Everything in a barometer's movement hangs on this one part, 3,000 a year. Origin: the capsule's axis and the part's rear face; x across, y up. M2 screws from the plastic back cup hold it at (±10, 17) and (0, 38). An M2 zero screw passes at (0, 28.5), its head pulled against the rear with up to 5 N. The capsule's yoke is fixed on the front at (±3, -39) by 2 mm rivets. M2.5 screws hold pillars at (±30, 0). A 14.5 mm well on the capsule moves axially through the centre. The capsule, 50 mm across, starts 5.1 mm up. Two 15 mm axles lie along x between M2 cone-point screws: at y = 28.5, 11.3 mm up, and at y = -49.5, 5.0 mm up. The cup leaves a 116 mm round. Salt air and vibration apply.

The axles need threaded supports facing each other at two heights. Separate brackets would each add a joint that could shift, so four ears are bent up from the plate itself. C260 brass bends well and doesn't rust. At 2 mm it gives an M2 thread five pitches.

The blank is laser-cut: a disc of 23 mm radius for the centre, with arms 12 mm wide to the top seat, pillars and ears. The ears are 7 mm wide with an inside bend radius of 1.6 mm. Their inner faces are 16 mm apart, which leaves 0.5 mm at each end of an axle. The upper pair clears the capsule's edge by 1.2 mm.

A 16.5 mm hole gives the moving well 1 mm all round. The zero screw's hole is 2.4 mm, so the screw turns freely and its head bears on the rear face. The ears' holes are drilled and tapped in a jig after bending, so that bending errors don't tilt the axles.

The model, in FreeCAD:

```python
"""Base plate. A disc and a cross, with a pair of ears bent up at each end of its spine."""

import math

import FreeCAD as App
import Part
from FreeCAD import Vector

SEATS = [(-10, 17), (10, 17), (0, 38)]
ZERO_Y = 28.5
PLATE_Z, PLATE_T, PLATE_BEND, PLATE_R, PLATE_W, EAR_W, EAR_X = 5, 2, 1.6, 23, 12, 7, 8
SCREW_HOLE = 2.7
TAP_D = 2
TAP_HOLE = 2.4
PILLAR_X = 30
PILLARS, PLATE_TOP = [(-PILLAR_X, 0), (PILLAR_X, 0)], PLATE_Z + PLATE_T
YOKE_T = 1.2
YOKE_RISE = 0.8
RIVETS = [(-3, -39), (3, -39)]
RIVET_HOLE = 2.1
YOKE_Z = PLATE_TOP + YOKE_RISE
CAPSULE_HALF = 1.5
FOIL_T = 0.15
PILOT_H = 1.3
WELL_HOLE = 16.5
PIN_H = 3.3
CAPSULE_Z = YOKE_Z + YOKE_T + PILOT_H + CAPSULE_HALF - FOIL_T
FORK_Z = CAPSULE_Z + CAPSULE_HALF - FOIL_T
LEVER_Y = 28.5
LINK_Y = -47
ROCKER_Z = 10
SHORT_ARM = 2.5
LEVER_Z = FORK_Z + PIN_H
ROCKER_Y = LINK_Y - SHORT_ARM
PIVOTS = [(LEVER_Y, LEVER_Z), (ROCKER_Y, ROCKER_Z)]


def sheet_section(y, x, top, radius, thickness):
    """The section of a formed sheet."""
    c = x - radius
    outer, inner = radius, radius - thickness
    s = math.sqrt(0.5)

    def line(x1, z1, x2, z2):
        return Part.LineSegment(Vector(x1, y, z1), Vector(x2, y, z2)).toShape()

    def arc(x1, z1, x2, z2, x3, z3):
        return Part.Arc(Vector(x1, y, z1), Vector(x2, y, z2), Vector(x3, y, z3)).toShape()

    edges = [
        line(x, top, x, radius),
        arc(x, radius, c + outer * s, radius - outer * s, c, 0),
        line(c, 0, -c, 0),
        arc(-c, 0, -c - outer * s, radius - outer * s, -x, radius),
        line(-x, radius, -x, top),
        line(-x, top, -x + thickness, top),
        line(-x + thickness, top, -x + thickness, radius),
        arc(-x + thickness, radius, -c - inner * s, radius - inner * s, -c, thickness),
        line(-c, thickness, c, thickness),
        arc(c, thickness, c + inner * s, radius - inner * s, x - thickness, radius),
        line(x - thickness, radius, x - thickness, top),
        line(x - thickness, top, x, top),
    ]
    return Part.Face(Part.Wire(edges))


def slot(half, width, height):
    """A round-ended bar along X, its end centres at -half and half."""
    r = width / 2
    edges = [
        Part.LineSegment(Vector(-half, -r, 0), Vector(half, -r, 0)).toShape(),
        Part.Arc(Vector(half, -r, 0), Vector(half + r, 0, 0), Vector(half, r, 0)).toShape(),
        Part.LineSegment(Vector(half, r, 0), Vector(-half, r, 0)).toShape(),
        Part.Arc(Vector(-half, r, 0), Vector(-half - r, 0, 0), Vector(-half, -r, 0)).toShape(),
    ]
    return Part.Face(Part.Wire(edges)).extrude(Vector(0, 0, height))


plate = Part.makeCylinder(PLATE_R, PLATE_T).multiFuse([
    slot(SEATS[-1][1], PLATE_W, PLATE_T).rotated(Vector(0, 0, 0), Vector(0, 0, 1), 90),
    Part.makeBox(
        PLATE_W,
        LEVER_Y - ROCKER_Y + EAR_W,
        PLATE_T,
        Vector(-PLATE_W / 2, ROCKER_Y - EAR_W / 2, 0),
    ),
    slot(PILLAR_X, PLATE_W, PLATE_T),
]).removeSplitter()

for y, z in PIVOTS:
    x, top = EAR_X + PLATE_T, z - PLATE_Z + EAR_W / 2
    section = sheet_section(y - EAR_W / 2, x, top, PLATE_BEND + PLATE_T, PLATE_T)
    ears = section.extrude(Vector(0, EAR_W, 0))
    pivot = Part.makeCylinder(TAP_D / 2, 4 * x, Vector(-2 * x, y, z - PLATE_Z), Vector(1, 0, 0))
    plate = plate.fuse(ears).cut(pivot)

for places, d in (
    (SEATS, TAP_D),
    ([(0, ZERO_Y)], TAP_HOLE),
    ([(0, 0)], WELL_HOLE),
    (RIVETS, RIVET_HOLE),
    (PILLARS, SCREW_HOLE),
):
    for x, y in places:
        plate = plate.cut(Part.makeCylinder(d / 2, PLATE_T, Vector(x, y, 0)))

result = plate.removeSplitter()
Part.show(result)
```
